- 486,000 a year: one link of a robot's track, hinged to equal links at both ends.
- Datum: the track's inner edge, x outward, mm.
- Sprocket: 20 teeth for a pitch of 7.7, in two rows 2 thick, centred at x 1.3 and 31.3. Tooth seats have a radius of 1.85.
- Wheels: 47 diameter, each with two rims 2 thick. The rims' inner faces are 17 apart, centred on x 16.3. They must keep the track from wandering sideways.
- Hinge pin: steel, 1.5 diameter, 40.5 long, pushed in from the outer edge. Its last 3.4 is knurled to 1.65 and must grip one link, while the next link turns freely.
- Pull: 38 N when jammed. Neighbours fold by 18° round the sprocket.
- It needs grip on carpet and hard floors, and runs dry in dust.

A hinge that runs dry on steel suits acetal, and this volume suits a mould. Side slides carry the cores for both pin holes.

Five knuckles on one pin interleave with four fingers on the next, with 0.2 mm between them. Their radius of 1.7 mm fits the tooth seats. The knurl grips the outermost knuckle, 3.5 mm long, in a hole of 1.55 mm. The fingers turn in holes of 1.75. Those are set back by 0.125 mm, half their play, so that a taut track keeps the 7.7 mm pitch. At 38 N the finger walls beside the pin see about 1.3 MPa.

Gaps let the teeth through with 0.7 mm to spare beside them; those of the inner row are open at the link's edge. Two tapered horns, 4.4 mm high, run between the wheel's rims with 0.4 mm of play each. On the floor side, pads on the knuckles join into a cross bar 3.3 mm above the pin line, and the fingers have ribs round shallow pockets. The link is 42 mm wide, with a tab at its outer edge.

The model, in CadQuery:

```python
"""Track link."""

import cadquery as cq
import math

SHEET, DISC_T = 2.5, 2
DECK_W = 155
PLATE_X = DECK_W / 2
WHEEL_PILLAR = 17
SPROCKET_PILLAR = 28
FLANGE_W = 0.6
AXLE_STAND = 14.2
SLOT_WASHER_T = 0.8
WHEEL_FROM = AXLE_STAND + SLOT_WASHER_T + FLANGE_W
WHEEL_TO = WHEEL_FROM + WHEEL_PILLAR + 2 * DISC_T
WHEEL_X = PLATE_X + SHEET + (WHEEL_FROM + WHEEL_TO) / 2
PITCH = 7.7
TRACK_W = 42
KNUCKLE_R, SOLE, LINK_GAP = 1.7, 1.4, 0.2
FINGERS = [(4, 9), (13.5, 19), (23.5, 28), (34, 36.8)]
BAR_L, BAR_W, TREAD, BAR_TAPER, BAR_RUN_OUT = 40.5, 2.6, 3.3, 6, (2.5, 1.2)
RIB, RIB_TOP, CROSS_RIB_TOP, FINGER_FLARE, POCKET_DRAFT, POCKET_CORNER = 0.9, 2.3, 1.5, 1, 2, 0.3
WEB_TOP, TOOTH_ROOM = 0.5, 3.4
TIP_TAB = (2.2, 5.8)
HORN_W, HORN_L, HORN_TIP, HORN_H, HORN_PLAY = 1.8, 3.8, (1.2, 1.6), 4.4, 0.4
PIN_D = 1.5
PIN_SEAT, PIN_RUN, PIN_MOUTH = 1.55, 1.75, 0.2
RUN_HOLE_Y = PITCH - (PIN_RUN - PIN_D) / 2  # set back by its play, so that the taut track has the sprocket's pitch
SPROCKET_FROM = (WHEEL_FROM + WHEEL_TO - SPROCKET_PILLAR) / 2 - DISC_T
TOOTH_ROWS = [1.3 + k * (SPROCKET_PILLAR + DISC_T) for k in range(2)]  # from the track's inner edge
TRACK_X = PLATE_X + SHEET + SPROCKET_FROM + DISC_T / 2 - TOOTH_ROWS[0]


def block(x, y, z):
    """A box between two limits along each axis."""
    return cq.Workplane("XY", origin=(x[0], y[0], z[0])).box(x[1] - x[0], y[1] - y[0], z[1] - z[0], centered=False)


KNUCKLES = list(zip([0] + [b + LINK_GAP for a, b in FINGERS], [a - LINK_GAP for a, b in FINGERS] + [BAR_L]))
BACK_Y = KNUCKLE_R + LINK_GAP
HORNS_X = [WHEEL_X - TRACK_X + side * (WHEEL_PILLAR / 2 - HORN_PLAY - HORN_W / 2) for side in (-1, 1)]


def link_blank():
    """A track link without its pin holes. The pads on its knuckles and on those of its neighbour make up one cross bar."""
    # Sole, with the tab at its outer edge and a gap for each row of sprocket teeth
    sole_z = (-SOLE, WEB_TOP)
    link = block((0, BAR_L), (0, PITCH - BACK_Y), sole_z).union(block((BAR_L, TRACK_W), TIP_TAB, sole_z))
    for x in TOOTH_ROWS:
        link = link.cut(block((x - TOOTH_ROOM / 2, x + TOOTH_ROOM / 2), (0, PITCH), sole_z))
    for start, end in FINGERS:
        link = link.cut(block((start - LINK_GAP, end + LINK_GAP), (0, BACK_Y), sole_z))

    # Cross ribs between the fingers, and a rim on the tab
    for start, end in KNUCKLES[1:3]:
        link = link.union(block((start - RIB, end + RIB), (PITCH - BACK_Y - RIB, PITCH - BACK_Y), (0, CROSS_RIB_TOP)))
    link = link.union(block((TRACK_W - RIB, TRACK_W), TIP_TAB, (0, CROSS_RIB_TOP)))

    # Fingers, each with slanted ribs round a pocket in its tread
    for start, end in FINGERS:
        finger = (
            cq.Workplane("XY", origin=(0, 0, -SOLE))
            .polyline([(start, PITCH), (start, PITCH - BACK_Y), (start - FINGER_FLARE, BACK_Y), (start - FINGER_FLARE, RIB),
                       (end + FINGER_FLARE, RIB), (end + FINGER_FLARE, BACK_Y), (end, PITCH - BACK_Y), (end, PITCH)])
            .close()
            .extrude(SOLE + RIB_TOP)
            .cut(block((start - LINK_GAP, end + LINK_GAP), (0, BACK_Y), (-SOLE, RIB_TOP)))
        )
        corners = [(start + LINK_GAP, BACK_Y + RIB), (end - LINK_GAP, BACK_Y + RIB),
                   (end - RIB, PITCH - KNUCKLE_R), (start + RIB, PITCH - KNUCKLE_R)]
        outline = cq.Sketch().polygon(corners + corners[:1]).vertices().fillet(POCKET_CORNER).reset()
        pocket = (
            cq.Workplane("XY", origin=(0, 0, RIB_TOP))
            .placeSketch(outline)
            .extrude(WEB_TOP - RIB_TOP, taper=POCKET_DRAFT)
        )
        link = link.union(finger).cut(pocket)

    # Knuckles on both pins, with their pads
    foot = (BAR_W + 0.3) / 2
    top = foot - TREAD * math.tan(math.radians(BAR_TAPER))
    for y, spans in ((0, KNUCKLES), (PITCH, FINGERS)):
        for start, end in spans:
            knuckle = (
                cq.Workplane("YZ", origin=(start, y, 0))
                .circle(KNUCKLE_R)
                .extrude(end - start)
                .polyline([(-foot, 0), (foot, 0), (top, TREAD), (-top, TREAD)])
                .close()
                .extrude(end - start)
            )
            link = link.union(knuckle)

    # The bar runs out toward both edges, and is nicked where the knuckles meet
    for x, way in ((0, 1), (BAR_L, -1)):
        run_out = (
            cq.Workplane("XZ")
            .polyline([(x, TREAD), (x, TREAD - BAR_RUN_OUT[1]), (x + way * BAR_RUN_OUT[0], TREAD)])
            .close()
            .extrude(2 * PITCH, both=True)
        )
        link = link.cut(run_out)
    nicks = (
        cq.Workplane("XZ")
        .pushPoints([(x, TREAD) for start, end in FINGERS for x in (start - LINK_GAP / 2, end + LINK_GAP / 2)])
        .polygon(4, 2 * 0.6)
        .extrude(2 * PITCH, both=True)
    )
    link = link.cut(nicks)

    # Guide horns, which run between the discs of the wheels
    for x in HORNS_X:
        horn = (
            cq.Workplane("XY", origin=(x, PITCH / 2, -SOLE))
            .rect(HORN_W, HORN_L)
            .workplane(offset=-HORN_H)
            .rect(*HORN_TIP)
            .loft()
        )
        link = link.union(horn)
    return link


blank = link_blank()
pin_seat = cq.Workplane("YZ").circle(PIN_SEAT / 2).extrude(BAR_L)
pin_run = cq.Workplane("YZ", origin=(0, RUN_HOLE_Y, 0)).circle(PIN_RUN / 2).extrude(BAR_L)

result = (
    blank.cut(pin_seat)
    .cut(pin_run)
    .edges(cq.selectors.NearestToPointSelector((BAR_L, 0, 0)))
    .chamfer(PIN_MOUTH)
)
```
